A flight simulator's moving platform stands on three feet, and each foot holds the lower joints of two hydraulic legs. Design the base of such a foot; 36 are needed a year. Measured from its centre, with x pointing away from the machine, the joint centres lie at x = 30, y = ±250 mm, 200 mm above its top face. The legs leave at 45 degrees to x, inward and apart. The steel lugs and gussets that hold the joints stand on the top face and reach 418 mm from the centre. Each leg pushes with up to 145 kN and pulls with up to 56 kN, at anything from 20 to 85 degrees above the floor. Underneath is a flat steel pad, 25 mm thick and at least 1,000 mm square, that can be drilled or tapped to suit. The foot does not always stand in its middle: the nearest edge can be 437 mm from the foot's centre. The foot must come off it again, indoors, with hand tools.

Two legs pulling almost upright lift the foot with 2 × 56 = 112 kN, and they push sideways as well. So the base needs a wide ring of bolts and a face on which thick lugs can be welded. I make it a flame-cut disc of S355, 30 mm thick, which welds well to the lugs and needs no tooling at 36 a year.

The outermost gusset sets the size: it reaches 418 mm from the centre, so the disc has a radius of 420.

Eight 26 mm holes for M24 bolts lie on a 380 mm radius, 40 mm from the edge. Shared evenly, the uplift is 14 kN a bolt. The holes are not evenly spaced. They lie at 0, 30, 90, 150, 180, 210, 270 and 330 degrees, where the bolt heads stay clear of the lugs and a spanner can reach them.

The part in OpenSCAD (millimetres):

```openscad
// Foot plate.

$fn = 96;

BRACKET_T = 30;
CLEARANCE_M24 = 26;
FOOT_D = 840;
FOOT_BOLTS = ring_of(380, [0, 30, 90, 150, 180, 210, 270, 330]);
eps = 0.1;

function ring_of(radius, angles) = [for (a = angles) [radius * cos(a), radius * sin(a)]];

module foot_holes() {
    for (p = FOOT_BOLTS)
        translate([p[0], p[1], -eps])
            cylinder(d = CLEARANCE_M24, h = BRACKET_T + 2 * eps);
}

module foot() {
    difference() {
        cylinder(d = FOOT_D, h = BRACKET_T, $fn = 360);
        foot_holes();
    }
}

foot();
```
